Each end of a robot's traverse beam needs a closing plate that also carries a removable end stop. Measured from the middle of the beam's underside, the beam has two tubes 50 wide and 120 high, centred 75 to each side, and a tube 100 wide and 70 high between them. The outer tubes have 4 mm walls. Solid rail pads run along their tops right to the ends, from 94 to 54 left and from 24 to 94 right, and with a ridge reach 138 up. At one of the two ends an energy chain passes out over the beam between 43 left and 17 right, its lower face 74 up. The 15 mm end stop plate reaches down to 10 below the underside and takes M8 screws at 88 to each side, 125 up, and 55 to each side, 14 up. A runaway carriage pushes it outward with about 11 kN, 79 left and 181 up. The finished beam is heated for stress relief and then painted. We need 600 a year.

The plate must close the tubes, leave the chain free and hold four M8 threads against a blow above them. I laser-cut it from 12 mm S235, which welds to the beam and gives 1.5 diameters of thread. With the lower edge as pivot, the upper left screw sees about 11 x 191 / 135 x 0.95 = 15 kN. The threads are tapped right through before welding: afterwards the pads' ends stand behind the upper holes and the outer tubes' walls behind part of the lower ones, where a tap can't run out. They are chased after painting.

The outline stands 8 mm outside the beam at each side and 10 mm below it, a ledge for the fillet weld. A notch from 50 left to 50 right goes down to 70, level with the middle tube, so the chain passes over. Its sides are level with the outer tubes' inner sides, so the plate covers their walls. The right tube's wall ends at 54: with the notch's right edge at 55, a slit 1 mm wide and over 40 high would stay open beside it. At 50 the edge still leaves the chain 33 mm. The upper edges stop at 138, level with the ridge.

A 14 mm hole into each outer tube lets hot air out during stress relief. Open notches 18 wide at the lower edge drain the tubes. A 72 x 22 slot opens the middle tube. The plate's outer corners are rounded to 4 mm.

The model, in CadQuery:

```python
"""Bulkhead."""

import cadquery as cq


def grid(us, vs):
    return [(u, v) for u in us for v in vs]


BULKHEAD_T = 12
LEG_W = 50
SPINE_W = 100
LEG_X = (SPINE_W + LEG_W) / 2
END_HALF, END_LOW, NOTCH = 108, -10, (-50, 50, 70)  # the notch's sides are level with the outer tubes' inner sides
END_OUTLINE = [(-END_HALF, END_LOW), (END_HALF, END_LOW), (END_HALF, 144), (NOTCH[1], 144), (NOTCH[1], NOTCH[2]), (NOTCH[0], NOTCH[2]), (NOTCH[0], 207), (-END_HALF, 207)]
BULKHEAD_TOP, END_SLOT, END_SLOT_Z = 138, (72, 22), 40
END_SCREWS, END_DRAIN, END_DRAINS = grid((-88, 88), (125,)) + grid((-55, 55), (14,)), (18, 48), grid((-83, 83), (END_LOW,))
VENTS = grid((-LEG_X, LEG_X), (60,))

result = (
    cq.Workplane("XZ")
    .polyline([(x, min(z, BULKHEAD_TOP)) for x, z in END_OUTLINE])
    .close()
    .extrude(-BULKHEAD_T)
    .edges("|Y")
    .fillet(4)
    .pushPoints([(0, END_SLOT_Z)])
    .slot2D(*END_SLOT)
    .cutBlind(-BULKHEAD_T)
    .pushPoints(END_DRAINS)
    .slot2D(END_DRAIN[1], END_DRAIN[0], 90)
    .cutBlind(-BULKHEAD_T)
    .pushPoints(VENTS)
    .circle(14 / 2)
    .cutBlind(-BULKHEAD_T)
    .pushPoints(END_SCREWS)
    .circle(8 / 2)
    .cutBlind(-BULKHEAD_T)
)
```
